One side of a tilting camera head needs a plate that carries the shaft's bearing, keeps water out and holds the tilt gearbox true to the shaft. Distances run along the shaft from the head's centre plane. The housing has a 52 mm bore and a 71 mm spot face at 52.5 mm, with four M3 threads through its wall on a 61 mm circle. The shaft is 20 mm; its 20 × 32 × 7 mm bearing lies from 47 to 54 mm, and its 20 × 30 × 5 mm lip seal outside that. The gearbox bears at 44 mm, with a 36 mm eye 2.5 mm deep and three M4 threads on a 43 mm circle, and reacts 8 N m. A camera pod turns at 70 mm. Shocks put 170 N on the bearing. IP67, −20 to +60 °C; 150 a year.

Gear mesh, bearing and housing must share one axis, so spigots and seats are turned in one set-up from 6061, then drilled and powder coated on the flange's rim and outer face only. All else is masked, countersinks and seal bore too: a coat of 0.06 mm or more would close the spigots' gaps, which are 0.05 and 0.02 mm a side.

- The 51.9 mm spigot centres the plate in the housing. An O-ring groove, 2.1 mm wide for 1.5 mm cord, seals it there. The M3 threads lie outside that ring and lead into the head, so their screws are set in thread sealant.
- A second spigot of 36 mm, 2 mm long, enters the gearbox's eye. The worm's distance from the shaft then depends on spigot and eye, not on screw holes.
- The bearing is pressed in from inside against a shoulder at 54 mm, where the bore narrows to 30 mm for the seal.
- The 70 mm flange ends at 62 mm, 8 mm short of the pod. All screws are countersunk, so nothing stands out towards it.
- Three M4 screws run through the plate into the gearbox. Each carries 8 / (3 × 0.0215) = 124 N, which their clamping holds by friction. Their holes lead from the wet side into the head, inside the plate's O-ring, so they must be sealing screws with an O-ring under the head; plain ones would let water in.

CAD program (CadQuery, mm):

```python
"""Drive end plate."""

import cadquery as cq

GRIP = 0.02  # the bearing's seat is smaller than its ring by half of this: 31.99 for 32
TILT_BEARING = (20, 32, 7)
TILT_BEARING_Y = 47
TILT_SEAL = (20, 30, 5)
SPOT_Y, PLATE_D, PLATE_Y, PLATE_BORE, PLATE_BOLTS = 52.5, 70, 62, 52, 61
TILT_DRIVE_Y = 44
TILT_EYE = 36
TILT_SPIGOT = 2
TILT_BOLTS = 43

CLEARANCE = {2.5: 2.9, 3: 3.4, 4: 4.5, 5: 5.5, 6: 6.6}
SINK = 2.24  # ISO 10642

EYE_Y, TILT_SEAT_Y, PLATE_R, TILT_SEAT_R = TILT_DRIVE_Y - TILT_SPIGOT, TILT_BEARING_Y + TILT_BEARING[2], PLATE_BORE / 2 - 0.05, (TILT_BEARING[1] - GRIP / 2) / 2
SPIGOT_R = TILT_EYE / 2 - 0.02
SEAL_R = TILT_SEAL[1] / 2
PLATE_GROOVE = (PLATE_R - 1.1, SPOT_Y - 3.2, SPOT_Y - 1.1)  # for the O-ring: radius, from z, to z

# The turned (radius, z) section, with its chamfers
DRIVE_END_PLATE = [
    (TILT_SEAT_R, EYE_Y + 0.4),
    (TILT_SEAT_R + 0.4, EYE_Y),
    (SPIGOT_R - 0.4, EYE_Y),
    (SPIGOT_R, EYE_Y + 0.4),
    (SPIGOT_R, TILT_DRIVE_Y),
    (PLATE_R - 0.5, TILT_DRIVE_Y),
    (PLATE_R, TILT_DRIVE_Y + 0.5),
    (PLATE_R, SPOT_Y),
    (PLATE_D / 2, SPOT_Y),
    (PLATE_D / 2, PLATE_Y - 1),
    (PLATE_D / 2 - 1, PLATE_Y),
    (SEAL_R + 0.5, PLATE_Y),
    (SEAL_R, PLATE_Y - 0.5),
    (SEAL_R, TILT_SEAT_Y),
    (TILT_SEAT_R, TILT_SEAT_Y),
]

plate = cq.Workplane("XZ").polyline(DRIVE_END_PLATE).close().revolve(360, (0, 0, 0), (0, 1, 0))

groove = (
    cq.Workplane("XY", origin=(0, 0, PLATE_GROOVE[1]))
    .circle(PLATE_BORE / 2)
    .circle(PLATE_GROOVE[0])
    .extrude(PLATE_GROOVE[2] - PLATE_GROOVE[1])
)
plate = plate.cut(groove)

# Countersunk screws: four M3 through the flange, three M4 into the drive
result = (
    plate.faces(">Z").workplane(origin=(0, 0, PLATE_Y))
    .polarArray(PLATE_BOLTS / 2, 45, 360, 4)
    .cskHole(CLEARANCE[3], SINK * 3, 90)
    .faces(">Z").workplane(origin=(0, 0, PLATE_Y))
    .polarArray(TILT_BOLTS / 2, -90, 360, 3)
    .cskHole(CLEARANCE[4], SINK * 4, 90)
)
```
